- Carries 63 A from a spring terminal to a busbar; the conductor is pressed down on it. One per base, 50,000 a year.
- Datum: x from the base's middle, z from its underside, d forward from its back.
- Terminal: clamping edge at d 63.8, z 98.3; the cable, centred at x -54.2, rises 20° outward. The spring's window, 8.6 wide, hooks round the link at that edge. The spring's other end rests under the link, up to 17 behind.
- Conductors: 4 to 25 mm²; a 135 N pull must not drag them out.
- Busbar: end at x -41, top face z 105, d 4 to 14.
- Chamber: x -61.5 to -46.6. The insulating wall below, 1.1 thick, runs through (d, z) = (28.5, 86.9), (27.8, 92.4) and (24.6, 95).
- Also in the chamber: above the link a screw boss, 6.2 across, centred at (d, z) = (42.6, 106.6); below it the spring's loop, 14 across, centred at (36.9, 87.4).
- On its way to the bar it crosses a slot, z 102.7 to 107.3, d up to 24.

The terminal sits 50 mm ahead of the bar and beside it, so the link is a flat web along the chamber's outer wall with a flange at each end. It is copper ETP strip, 2 mm thick, blanked and bent twice at 1.6 mm inside radius. It is tinned only after welding, together with the bar. From shelf to bar the narrowest section is about 9.3 x 2 = 18.6 mm², or 3.4 A/mm².

The front flange is a shelf, 15.4 mm long, tilted with the cable. Ahead of it a nose 7.4 mm wide goes through the spring's window with 0.6 mm to spare on each side. Three coined grooves, 0.2 mm deep, help the strands to grip when the cable is pulled.

The web's lower edge steps round the insulating wall. The rear flange slants back to pass through the slot and laps 6.8 mm over the end of the bar, across its full 10 mm, which gives room for a laser weld.

The model, in CadQuery:

```python
"""Link L1."""

import math

import cadquery as cq

WALL = 1.8
METAL_PLAY = 0.35
HALF = 44.8
COPPER = 2
BEND_R = 1.6
CORNER_R = 1
PHASE = 13
BAR_Z = [104 - k * PHASE for k in range(3)]
BAR_HALF, BAR_D = 41, (4, 14)
TAIL_D, LAP_X, TAIL_ROOTS = (8, 17.3), (-37.5, -34.2), [(20, 31.5), (14, 24.2), (8, 17.3)]
LAP = [(-BAR_HALF, TAIL_D[0]), (-BAR_HALF, BAR_D[0]), (LAP_X[1], BAR_D[0]), (LAP_X[1], BAR_D[1]), (LAP_X[0], TAIL_D[1])]
COLUMN_X = (-63, -HALF)
SKIN = 1.5
INNER_X = (COLUMN_X[0] + SKIN, COLUMN_X[1] - WALL)
TILT, CLAMPS = 20, [(63.8, 98.3), (72.3, 60.3), (73.3, 22.3)]
TERMINALS = [cq.Location((0, -d, z), (-TILT, 0, 0)) for d, z in CLAMPS]
SHELF, CHEEK, CHEEK_UP, NOSE_W, NOSE_OUT = (-17, -1.6), (-18.2, -7), 11.6, 7.4, 2.4
SERRATIONS, SERRATION_X, SERRATION = (-0.8, -4.8, -8.8), -53.9, (4, 1, 0.2)  # coined grooves that key the conductor
LINK_EDGES = [([(44.1, 92.8), (36.2, 95.2), (31, 93.4), (28.2, 93.4), (25, 96), (20, 96)], [(35.8, 105)]),  # lower and upper edge
              ([(52.6, 54.8), (38, 59.1), (19.3, 78), (19.3, 83), (14, 83)], [(27, 90.4), (27.5, 86.7), (29, 81.9), (44.5, 67)]),
              ([(53.6, 16.8), (40.5, 20.7), (8, 74)], [(47, 28.5)])]
BEND_X, SHELF_X = INNER_X[0] + COPPER + BEND_R, INNER_X[1] - METAL_PLAY
SHELF_FLAP = [(BEND_X, SHELF[1]), (BEND_X, NOSE_OUT), (BEND_X + NOSE_W, NOSE_OUT), (BEND_X + NOSE_W, SHELF[1]),
              (SHELF_X, SHELF[1]), (SHELF_X, SHELF[0]), (BEND_X, SHELF[0])]
TAIL_FLAPS = [[(BEND_X, back), *LAP, (BEND_X, fore)] for back, fore in TAIL_ROOTS]


def side(x):
    return cq.Plane(origin=(x, 0, 0), xDir=(0, -1, 0), normal=(-1, 0, 0))


def copper_plate(outline, x):
    """A flat of copper strip that reaches left from x."""
    plate = cq.Workplane(side(x)).polyline([at[:2] for at in outline]).close().extrude(COPPER)
    corners = [plate.edges(cq.selectors.NearestToPointSelector((x - COPPER / 2, -d, z))).val()
               for d, z, r in outline if r]
    return plate.newObject(corners).fillet(CORNER_R)


def on_terminal(phase, out, up):
    """Depth and z of a terminal's point."""
    at = (TERMINALS[phase] * cq.Location((0, -out, up))).toTuple()[0]
    return -at[1], at[2]


def link_outline(phase):
    """Depth, z and corner radius of a link's web; the shelf hangs on its first edge and the tail on its top edge."""
    lower, upper = ([(*at, CORNER_R) for at in edge] for edge in LINK_EDGES[phase])
    top = BAR_Z[phase] + COPPER / 2 - BEND_R
    return ([(*on_terminal(phase, out, BEND_R), 0) for out in SHELF[::-1]] + lower + [(d, top, 0) for d in TAIL_ROOTS[phase]]
            + upper + [(*on_terminal(phase, out, CHEEK_UP), CORNER_R) for out in CHEEK])


def flange(z, way, flap):
    """Leaves a link's web at z, upward (1) or downward (-1), and turns to the right into a flap of (x, depth)."""
    outer, mid = BEND_R + COPPER, math.sqrt(0.5)
    bend = (
        cq.Workplane("XZ", origin=(0, -flap[0][1], 0))
        .moveTo(BEND_X, z + way * outer)
        .threePointArc((BEND_X - outer * mid, z + way * outer * mid), (BEND_X - outer, z))
        .lineTo(BEND_X - BEND_R, z)
        .threePointArc((BEND_X - BEND_R * mid, z + way * BEND_R * mid), (BEND_X, z + way * BEND_R))
        .close()
        .extrude(flap[-1][1] - flap[0][1])
    )
    flat = (
        cq.Workplane("XY", origin=(0, 0, z + way * BEND_R))
        .polyline([(x, -depth) for x, depth in flap])
        .close()
        .extrude(way * COPPER)
    )
    return bend.union(flat)


phase = 0

length, width, deep = SERRATION
web = copper_plate(link_outline(phase), INNER_X[0] + COPPER)
tail = flange(BAR_Z[phase] + COPPER / 2 - BEND_R, 1, TAIL_FLAPS[phase])
grooves = (
    cq.Workplane("XY")
    .pushPoints([(SERRATION_X, -out) for out in SERRATIONS])
    .rect(length, width)
    .extrude(-deep)
)
shelf = flange(BEND_R, -1, SHELF_FLAP).cut(grooves)

result = web.union(tail).union(cq.Workplane(obj=shelf.val().moved(TERMINALS[phase])))
```
